Between the left and right grates of a four-burner hob there is a gap that needs a bridge, so that a full pot can be slid across or parked. Allow for 300 N anywhere on it.

Measure from the middle of the gap, with z = 0 on the tray's rim. The neighbouring grates stand at x = ±65 and the well's end walls at y = ±275. The neighbours' tops are at z = 51 and have a cross bar at y = 0 and short fingers at y = ±132, which this piece should continue. The rim is flat for y = ±253 to ±270 and has no screws within x = ±65. Bought silicone feet, 5 mm high with 5 mm pegs 6 mm long, carry the piece.

It gets flame from both sides and boil-overs, and it is lifted out by hand for washing. We need 4,000 a year, and it should look of a piece with enamelled iron neighbours.

To match its neighbours and stand the flame, this is enamelled grey iron too, sand cast over a core.

The frame measures 126 x 544 mm, which leaves 2 mm to each neighbour and 3 mm to the end walls. Three cross bars carry on the lines at y = 0 and ±132, and a spine joins them lengthwise. The spine is waisted, narrowest toward the outer bars.

The bars are arched underneath: 20 mm deep at the frame, 15 mm in the middle. The weakest place is a long side of the frame, with all 300 N at its middle: 300 x 529 / 4 / 840 mm³ = 47 MPa, far below the 200 or so at which grey iron breaks.

Where spine and middle bar cross, the iron is thick and fed only through thinner bars. Grey iron swells as its graphite forms, and in so small a lump that makes up for most of the shrinkage. The core gets no chill there: it would turn the iron white, which is brittle and blisters the enamel. The first castings are to be sawn through at the crossing to see that it is sound.

Feet go in drilled holes at x = ±53, y = ±264.5, under the frame's corners, which keeps the overhang at each side to 10 mm.

The part in FreeCAD (millimetres):

```python
"""Centre grate. z = 0 is the frame's underside, which its feet hold 5 mm above the tray's rim."""

import math

import FreeCAD as App
import Part
from FreeCAD import Vector

BURNER_Y = 132
GRATE_L, GRATE_H, FRAME_H, GRATE_DRAFT, FRAME_DRAFT = 544, 46, 20, 2, 1.2
SIDE_GRATE_W = 285
CENTRE_GRATE_W = 126
RAIL_W = 15
BEVEL = 6
FINGER_W = 17
CROSS_W = 13
TIP_W = 10
FINGER_H = 15
ARCH_H = 20
FOOT_PEG = 5
FOOT_DEPTH = 7
FOOT_Y = (GRATE_L - RAIL_W) / 2
CENTRE_FEET = (-53, 53)


def rectangle(length, width, z=0):
    x, y = length / 2, width / 2
    return [Vector(-x, -y, z), Vector(x, -y, z), Vector(x, y, z), Vector(-x, y, z)]


def hipped(bottom, top):
    return Part.makeLoft([Part.makePolygon(p + p[:1]) for p in (bottom, top)], True, True)


def rounded(points, radius, inset=0, z=0):
    """The outline of a counterclockwise polygon with rounded corners, moved inwards by inset and up to z."""
    up = Vector(0, 0, 1)
    lift = Vector(0, 0, z)
    arcs = []
    for before, point, after in zip(points[-1:] + points[:-1], points, points[1:] + points[:1]):
        u = (point - before).normalize()
        v = (after - point).normalize()
        u_in, v_in = up.cross(u), up.cross(v)
        middle_in = (u_in + v_in).normalize()
        half_turn = u.getAngle(v) / 2
        reach = radius * math.tan(half_turn)
        sagitta = radius * (1 / math.cos(half_turn) - 1)
        if u.cross(v).z < 0:
            sagitta = -sagitta
        arcs.append((
            point - u * reach + u_in * inset + lift,
            point + middle_in * (sagitta + inset) + lift,
            point + v * reach + v_in * inset + lift,
        ))
    edges = []
    for arc, following in zip(arcs, arcs[1:] + arcs[:1]):
        edges.append(Part.Arc(*arc).toShape())
        edges.append(Part.LineSegment(arc[2], following[0]).toShape())
    return Part.Wire(edges)


def drafted(points, radius, height, draft):
    """A block on z = 0 that narrows upwards."""
    inset = height * math.tan(math.radians(draft))
    return Part.makeLoft(
        [rounded(points, radius), rounded(points, radius, inset, height)], True, True
    )


def fillet_top(shape, height, radius):
    edges = [e for e in shape.Edges if e.CenterOfMass.z > height - 0.01]
    return shape.makeFillet(radius, edges)


def grate_block(x0, x1, window, plan):
    """A frame from x0 to x1 with a bevelled window, and fingers of the plan's outline that are still solid to the floor."""
    length = GRATE_L - 2 * RAIL_W
    fingers = fillet_top(drafted(plan, 4, GRATE_H, GRATE_DRAFT), GRATE_H, 1.5)
    bevel = hipped(
        rectangle(2 * window - 4, length - 4, FRAME_H - BEVEL),
        rectangle(2 * (window + BEVEL), length + 2, FRAME_H),
    )

    def at_finger_root(edge):
        """Whether the edge is where a finger rises out of the frame."""
        middle = edge.valueAt((edge.FirstParameter + edge.LastParameter) / 2)
        return (
            middle.z < FRAME_H + 0.01
            and fingers.distToShape(Part.Vertex(middle))[0] < 0.01
        )

    envelope = drafted(rectangle(x1 - x0, GRATE_L), 3, GRATE_H + 1, FRAME_DRAFT)
    envelope = envelope.translated(Vector((x0 + x1) / 2, 0, 0))
    frame = Part.makeBox(
        2 * SIDE_GRATE_W,
        GRATE_L + 100,
        FRAME_H,
        Vector(-SIDE_GRATE_W, -(GRATE_L + 100) / 2, 0),
    )
    block = frame.cut(bevel).fuse(fingers).removeSplitter()
    block = block.makeFillet(2.5, [e for e in block.Edges if at_finger_root(e)])
    return block.common(envelope).removeSplitter()


def grate_room(window, height):
    outline = rectangle(2 * window + 1, GRATE_L - 2 * RAIL_W + 1)
    return fillet_top(drafted(outline, 5, height, GRATE_DRAFT), height, 2.5)


def centre_grate_block():
    """A waisted spine on three cross bars."""
    half, end = CENTRE_GRATE_W / 2, GRATE_L / 2 + 15
    side = [
        Vector((FINGER_W + 1) / 2, -end, 0),
        Vector((TIP_W + 1) / 2, -BURNER_Y, 0),
        Vector((FINGER_W + 2) / 2, 0, 0),
        Vector((TIP_W + 1) / 2, BURNER_Y, 0),
        Vector((FINGER_W + 1) / 2, end, 0),
    ]
    # up the right side, out and back around each cross bar
    right = [side[0]]
    for before, bar, after in zip(side, side[1:], side[2:]):
        lower = bar + (before - bar) * (CROSS_W / 2 / (bar.y - before.y))
        upper = bar + (after - bar) * (CROSS_W / 2 / (after.y - bar.y))
        right += [
            lower,
            Vector(half + 15, lower.y, 0),
            Vector(half + 15, upper.y, 0),
            upper,
        ]
    right.append(side[-1])
    plan = right + [Vector(-p.x, -p.y, 0) for p in right]
    return grate_block(-half, half, half - RAIL_W, plan)


def centre_grate_room():
    """A hipped roof arches the cross bars."""
    window, reach = CENTRE_GRATE_W / 2 - RAIL_W, GRATE_L / 2 - RAIL_W
    roof = hipped(
        rectangle(2 * window - 8, 2 * reach - 8, GRATE_H - ARCH_H),
        rectangle(FINGER_W + 4, 2 * reach - 18, GRATE_H - FINGER_H),
    )
    return grate_room(window, GRATE_H - ARCH_H).fuse(roof).removeSplitter()


block = centre_grate_block()
room = centre_grate_room()

# holes for the feet
holes = [
    Part.makeCylinder(FOOT_PEG / 2, FOOT_DEPTH, Vector(x, y, 0))
    for x in CENTRE_FEET
    for y in (-FOOT_Y, FOOT_Y)
]

result = block.cut(room).cut(holes).removeSplitter()
Part.show(result)
```
